Wires pass through the middle of a robot joint, inside a motor shaft that spins at up to 2,100 rpm. This part keeps them off the shaft. It turns with the joint's output, and it also carries the magnet ring that tells the output's angle. Heights are along the joint's axis, from the output face.

- Output flange: 20 mm bore from -7 to -1.5 mm, which must hold the part firmly.
- Motor shaft: 29 mm bore from 1 to 138.8 mm.
- Magnet ring: 20 mm bore, 5 mm high, its underside at 140.8 mm. Its own M3 set screw clamps it on the part.
- Steady bearing: 20 mm bore, from 150.2 to 154.2 mm.
- Wires: four of 2.2 mm and one of 1.8 mm. They twist by up to a turn each way, and their 5.5 mm plugs are threaded through one at a time.
- Cable bushes: one is pressed 6 mm deep into each end of the 16.1 mm bore, and its flange covers the edge, so that the twisting wires don't chafe. Their walls are 0.8 mm thick.

It sees only light loads, in a dry and closed housing. 3,000 a year.

Drawn 6061-T6 tube, 22.225 mm outside with a 16.1 mm bore, already has the right form, so only its two ends are turned.

The middle leaves 3.4 mm all round to the spinning shaft. The wires fill about 18 of the bore's 204 mm², and of the 165 mm² inside the 14.5 mm bushes, so they can twist freely, and the 5.5 mm plugs pass.

At the output end the tube is turned to 20.04 mm for a press fit in the 20 mm flange. The shoulder behind it lies at -1.5 mm and stops the tube at its depth.

The other end is turned to 19.99 mm, so that magnet ring and bearing slide on. The shoulder at 140.8 mm sets the ring's height without measuring. The tube ends at 154.7 mm, just past the bearing, which steadies it there. Its total length is 161.7 mm.

CAD program (CadQuery, mm):

```python
"""Large cable tube."""

import cadquery as cq

LEAD_IN = 0.5
BEARING_PLAY = 0.02
TUBE_PRESS = 0.04
SPIGOT = 7
BEARING_WIDTH = 7
REAR_WALL = 8.5
SHIM = 0.5
SEAL_PLATE = 5
TUBE_BEARING_FLANGE = 0.8
BOARD = 1.6
COVER = 2.28
MAGNET_THICK = 5
READER_GAP = 0.8
READER_HEIGHT = 4.5

ring_width, brim = 23.5, 3.5
hub_z, spline_width = 9, 14
stack, coil, post_height, standoff = 35, 5.5, 18, 20
tube_d, tube_bore, tube_bearing = 22.225, 16.1, (20, 27)
wave_high = 2

# the levels of the module's parts, stacked up from the output face
front_bearing_z = hub_z - BEARING_WIDTH - 1
wave_z = front_bearing_z - SHIM - wave_high
ring_z = hub_z + spline_width
seat_z = ring_z + ring_width + brim
stack_z = seat_z + SEAL_PLATE + 1 + coil
rear_z = stack_z + stack + coil + 1
deck_z = rear_z + REAR_WALL
board_z = deck_z + post_height
parts_z = board_z + BOARD
cover_z = parts_z + standoff
magnet_z = cover_z - READER_HEIGHT - READER_GAP - MAGNET_THICK
tube_end = cover_z + COVER + TUBE_BEARING_FLANGE + LEAD_IN

r = tube_d / 2
root = (tube_bearing[0] + TUBE_PRESS) / 2
seat = (tube_bearing[0] - BEARING_PLAY / 2) / 2

# One end is pressed into the output flange; the other carries the magnet ring on a shoulder, and runs in the cover plate's bearing.
result = (
    cq.Workplane("XY", origin=(0, 0, -SPIGOT))
    .circle(root).extrude(wave_z + SPIGOT)
    .faces("<Z").chamfer(0.3)
    .faces(">Z").workplane().circle(r).extrude(magnet_z - wave_z)
    .faces(">Z").workplane().circle(seat).extrude(tube_end - magnet_z)
    .faces(">Z").chamfer(0.3)
    .faces(">Z").workplane().hole(tube_bore)
)
```
